- Forms the top of the right wing panel of a 25 kg drone.
- Datum: aircraft centreline for x outboard; the root's leading edge for y aft.
- Root at x 210: chord 390. Tip at x 1,450: chord 212, leading edge at y 74. The top rises 9.6% of the chord at 35%, and is straight behind 78%.
- It meets the lower skin on the chord plane.
- Ribs, spar and webs under it are mostly within 45 mm of each other, but about 80 mm apart over the aileron's servo.
- Aileron from x 824 to 1,404, hinged on the 82% chord line close under this skin.
- Three 10 mm posts come through near x 538, 502 and 538, at y 98, 200 and 298. An 8 mm boss does at x 1,440, y 125.
- Mean air load 660 Pa at 30 m/s. Strong sun, -10 to 45 °C.
- 60 a year.

A skin of 0.35 m² has to be smooth outside and very light: every 0.1 mm of wall adds about 37 g. I vacuum-form ASA in a hollow mould, rout the openings and paint it. We cannot lay up laminate, and an injection tool of this length makes no sense for 60 a year.

The finished wall is 0.72 mm. Under 660 Pa a strip held 45 mm apart bows by 0.00066 × 45⁴/(384 × 2,000 × 0.031) = 0.1 mm. Over the servo it bows about 1 mm, which I accept.

The nose starts with about 10° of draft, so that the skin leaves its mould. The edge stops 0.09 mm short of the chord plane, to leave room for the joint with the lower skin.

The aileron's cut-out starts 1 mm ahead of the hinge axis and leaves 1.5 mm at each end. Posts and boss get 0.3 mm all round. At the root the skin starts at x 210.8, which leaves a 0.8 mm seam.

The part in build123d (millimetres):

```python
"""Right upper wing skin.

x is 0 on the aircraft's centreline and negative outboard; the root's leading edge is at y = 500, with y aft; z is up from the chord plane.
"""

import functools
import math
from build123d import *

FILM = 0.15
LIP = 0.09  # each skin stops so far short of the parting
SEAM = 0.8  # gap round hatches and panels
DRAFT = 3
CHINE_Z = 263
INCIDENCE = 1.5
WING_FOIL = {1: (0.096, 0.35, 0.78), -1: (0.035, 0.16, 0.34)}
TAIL_FOIL = {1: (0.058, 0.27, 0.38), -1: (0.058, 0.27, 0.38)}
FIN_FOIL = {1: (0.05, 0.3, 0.5), -1: (0.05, 0.3, 0.5)}
TRAILING_SHARE, TRAILING_LEAST = 0.0023, 0.48  # half thickness of the trailing edge
ROOT_X, ROOT_NOSE, ROOT_CHORD = 210, 500, 390
TIP_X, TIP_NOSE, TIP_CHORD = 1450, 574, 212
DIHEDRAL = 1
WING_WALL = {1: 0.72, -1: 0.74}
POST_D = 10
TIP_PIN_Y = 625
BUSH_D = 8
BOOM_SCREWS = {"front": (18, 598, 57.5), "middle": (-18, 700, 55), "rear": (18, 798, 38)}  # x, y, top of the post
TIP_SCREW_X = 1440
BOOM_X, BOOM_Z = 520, 227
BOOM_PLUG_AT = (18, 738)
PLUG_FLANGE = (12.5, 39.1)
TAIL_NOSE = 1643
TAIL_CHORD = 222
FIN_ROWS = [(0, 1628, 262), (302, 1765, 130)]  # height, leading edge, chord
AILERON_SPAN, AILERON_SHARE, AILERON_HORN = (824, 1404), 0.82, 930
ELEVATOR_X, ELEVATOR_Y, ELEVATOR_HORN = 415, 1815, 395
RUDDER_SPAN, RUDDER_Y, RUDDER_HORN = (19, 261), 1850, 47
END_GAP = 1.5
KNUCKLE, HINGE_DEPTH = 1, 2.8  # the axis lies so far behind the fixed face and under the top one
PUSHROD = 56
SERVOS = {"aileron": (40, 20, 37, 54), "tail": (23, 12, 27, 33)}  # length, thickness, height, length over the lugs
HULL = Pos(0, 0, CHINE_Z) * Rot(-INCIDENCE, 0, 0)
PANEL = Pos(ROOT_X, 0, 0) * Rot(0, -DIHEDRAL, 0) * Pos(-ROOT_X, 0, 0)  # the left wing in the fuselage's frame
WING = HULL * PANEL
BOOM = Pos(BOOM_X, 0, BOOM_Z)
SIDES = (1, -1)
CUT, KEEP = Mode.SUBTRACT, Mode.INTERSECT


def spread(first, last, count):
    return [first + (last - first) * k / (count - 1) for k in range(count)]


def turning(holds, first, last):
    """The place between first and last up to which a condition holds."""
    for _ in range(40):
        middle = (first + last) / 2
        first, last = (middle, last) if holds(middle) else (first, middle)
    return first


FOIL_RUNS = [spread(0, 1, 7) + spread(1, 2, 6)[1:], [2, 3]]


def ordinate(t, chord, height, crest, straight):
    """A point on one side of an aerofoil: t 0 to 1 is its elliptic nose, to 2 its crown, to 3 its straight run."""
    if t < 1:
        start = math.radians(DRAFT)
        turn = start + (math.pi / 2 - start) * t
        return chord * crest * (1 - math.cos(turn) / math.cos(start)), chord * height * (math.sin(turn) - math.sin(start)) / (1 - math.sin(start))
    crown, run = straight - crest, 1 - straight
    fall = (chord * height - max(chord * TRAILING_SHARE, TRAILING_LEAST)) / (crown ** 2 + 2 * crown * run)
    on_crown, on_run = crown * min(t - 1, 1), run * max(t - 2, 0)
    return chord * (crest + on_crown + on_run), chord * height - fall * (on_crown ** 2 + 2 * crown * on_run)


def edges_through(runs):
    return [Edge.make_spline(run, parameters=list(range(len(run)))) if len(run) > 2 else Edge.make_line(*run) for run in runs]


def lines_through(*corners):
    return [Edge.make_line(a, b) for a, b in zip(corners, corners[1:])]


def skirted(runs, side, depth):
    """A half section, closed by a drafted skirt that reaches past the parting."""
    first, last = runs[0][0], runs[-1][-1]
    out = (last - first).normalized() * 0.3
    low = [Vector(p.X, p.Y, -side * depth) for p in (last + out, first - out)]
    return Wire(edges_through(runs) + lines_through(last, *low, first))


def wing_plan(x):
    """Leading edge and chord at x."""
    share = (x - ROOT_X) / (TIP_X - ROOT_X)
    return ROOT_NOSE + (TIP_NOSE - ROOT_NOSE) * share, ROOT_CHORD + (TIP_CHORD - ROOT_CHORD) * share


def foil_point(x, nose, chord, foil, side, t, inset):
    (y, z), (y0, z0), (y1, z1) = (ordinate(t + step, chord, *foil[side]) for step in (0, -0.001, 0.001))
    return Vector(x, nose + y, side * z) + Vector(0, z1 - z0, side * (y0 - y1)).normalized() * inset


def foil_side(x, nose, chord, foil, side, inset=0, end=None):
    """The runs of points of one side of an aerofoil across x, inset under its skin, and cut off at y = end."""
    curve, (a, b) = ([foil_point(x, nose, chord, foil, side, t, inset) for t in run] for run in FOIL_RUNS)
    return [curve, [a, b if end is None else a + (b - a) * ((end - a.Y) / (b.Y - a.Y))]]


@functools.cache
def wing_form(side, inset=0):
    return Solid.make_loft([skirted(foil_side(x, *wing_plan(x), WING_FOIL, side, inset), side, 1 + inset) for x in spread(ROOT_X - 8 - inset, TIP_X + 8 + inset, 9)])


def fin_plan(rows, z):
    (z0, nose0, chord0), (z1, nose1, chord1) = rows
    return nose0 + (nose1 - nose0) * (z - z0) / (z1 - z0), chord0 + (chord1 - chord0) * (z - z0) / (z1 - z0)


def height_at(y, nose, chord, foil, side):
    """z of an aerofoil's side at y."""
    return side * ordinate(turning(lambda t: nose + ordinate(t, chord, *foil[side])[0] < y, 0, 3), chord, *foil[side])[1]


def wing_inside(x, y, side):
    """z of the bond line under a wing skin."""
    return height_at(y, *wing_plan(x), WING_FOIL, side) - side * (WING_WALL[side] + FILM)


def both_ways(half, middle=0):
    return middle - half, middle + half


def brick(x, y, z):
    (x0, x1), (y0, y1), (z0, z1) = sorted(x), sorted(y), sorted(z)
    return Solid.make_box(x1 - x0, y1 - y0, z1 - z0, Plane((x0, y0, z0)))


def block(x, y, z, mode=Mode.ADD):
    add(brick(x, y, z), mode=mode)


def spot_in(frame, *point):
    return (frame * Pos(*point)).position


def face_plane(point, a, b):
    """The plane of a straight run, x along the span from a to b; point(span, y) lies on it."""
    origin, along = point(*a), point(*b) - point(*a)
    return Plane(origin, along, along.cross(point(a[0], a[1] + 20) - origin))


def wing_point(side):
    return lambda x, y: Vector(x, y, height_at(y, *wing_plan(x), WING_FOIL, side))


def tail_point(side):
    return lambda x, y: Vector(x, y, height_at(y, TAIL_NOSE, TAIL_CHORD, TAIL_FOIL, side))


def fin_point(side):
    return lambda z, y: Vector(height_at(y, *fin_plan(FIN_ROWS, z), FIN_FOIL, side), y, z)


def aileron_line(x):
    return x, wing_plan(x)[0] + AILERON_SHARE * wing_plan(x)[1]


def linkage(point, a, b, servo):
    """Frames of a surface's hinge, at its horn, and of its servo's bay in the opposite skin: x along the hinge, y aft."""
    hinge = face_plane(point(1), a, b).location * Pos(0, 0, -HINGE_DEPTH)
    skin = face_plane(point(-1), a, b).location
    pivot, along = (skin.inverse() * hinge).position, Plane(skin.inverse() * hinge).x_dir
    rise = SERVOS[servo][1] / 2 - pivot.Z
    ahead = math.sqrt(PUSHROD ** 2 - rise ** 2)
    return hinge, skin * Pos(pivot.X + (ahead * along.Y - rise * along.Z) / along.X, pivot.Y - ahead, 0)


HINGE, SERVO_BAY = {}, {}
HINGE["aileron"], SERVO_BAY["aileron"] = linkage(wing_point, aileron_line(AILERON_HORN), aileron_line(AILERON_SPAN[1]), "aileron")
HINGE["elevator"], SERVO_BAY["elevator"] = linkage(tail_point, (ELEVATOR_HORN, ELEVATOR_Y), (ELEVATOR_X, ELEVATOR_Y), "tail")
HINGE["rudder"] = face_plane(fin_point(1), (RUDDER_HORN, RUDDER_Y), (RUDDER_SPAN[0], RUDDER_Y)).location * Pos(0, 0, -HINGE_DEPTH)
HINGE_POST = {name: Plane(at.position, Plane(at).x_dir, Plane(at).x_dir.cross(up.cross(Plane(at).x_dir))).location
              for (name, at), up in zip(HINGE.items(), (Vector(0, 0, 1), Vector(0, 0, 1), Vector(1, 0, 0)))}


def servo_layout(kind):
    """In the bay's frame: the case's x and y, the lugs' x and y, the window's x and y, the lug screws' y and z."""
    length, thick, height, lugs = SERVOS[kind]
    middle, top = (thick - length) / 2, -5
    screws = [(middle + way * (lugs + length) / 4, z) for way in SIDES for z in ((-5, 5) if kind == "aileron" else (0,))]
    return (top - height, top), both_ways(length / 2, middle), (top - 9, top - 7), both_ways(lugs / 2, middle), (top - height - 7, 6), both_ways(lugs / 2 + 1.5, middle), screws


@functools.cache
def bay_outline(kind, more=0):
    x, y = servo_layout(kind)[4:6]
    with BuildSketch() as sketch, Locations((sum(x) / 2, sum(y) / 2)):
        RectangleRounded(x[1] - x[0] + 2 * more, y[1] - y[0] + 2 * more, 3 + more / 3)
    return sketch.sketch.face()


def bay_window(name, kind):
    return Solid.extrude(Pos(0, 0, -2) * SERVO_BAY[name] * bay_outline(kind), (0, 0, 5))


def behind_hinge(name):
    return HINGE_POST[name] * brick(both_ways(1000), (-KNUCKLE, 100), both_ways(50))


BOOM_IN_WING = WING.inverse() * BOOM
AILERON_BAY = (AILERON_SPAN[0] - END_GAP, AILERON_SPAN[1] + END_GAP)
BOOM_PLUGS = [(side * BOOM_PLUG_AT[0], BOOM_PLUG_AT[1]) for side in SIDES]


@functools.cache
def plug_window():
    with BuildSketch() as sketch:
        RectangleRounded(PLUG_FLANGE[0] + 3, PLUG_FLANGE[1] + 3, 2.5)
    return sketch.sketch.face()


def wing_openings(side):
    """The routed openings of a wing skin, seen from above."""
    def disc(d):
        return Face(Wire.make_circle(d / 2))

    def over(x, y):
        near = spot_in(BOOM_IN_WING, x, y, 0)
        at = spot_in(BOOM_IN_WING, x, y, wing_inside(near.X, near.Y, side) - near.Z)
        return Pos(at.X, at.Y)
    posts = [("post hole", over(x, y) * disc(POST_D + 0.6)) for x, y, _ in BOOM_SCREWS.values()]
    if side > 0:
        return [*posts, ("tip screw hole", Pos(TIP_SCREW_X, TIP_PIN_Y) * disc(BUSH_D + 0.6))]
    return posts + [("plug window", over(*at) * plug_window()) for at in BOOM_PLUGS]


def wing_skin(side):
    cutters = [behind_hinge("aileron") & brick(AILERON_BAY, (600, 1000), both_ways(40))]
    cutters += [Solid.extrude(face, (0, 0, side * 50)) for _, face in wing_openings(side)]
    if side < 0:
        cutters.append(bay_window("aileron", "aileron"))
    with BuildPart() as part:
        add(wing_form(side))
        block((ROOT_X + SEAM, TIP_X), (400, 1000), (side * LIP, side * 60), KEEP)
        add(wing_form(side, WING_WALL[side]), mode=CUT)
        add(cutters, mode=CUT)
    return part.part


@functools.cache
def make_left_upper_wing_skin():
    return wing_skin(1)


piece = make_left_upper_wing_skin()

with BuildPart() as part:
    add(piece.mirror(Plane.YZ))

result = part.part
```
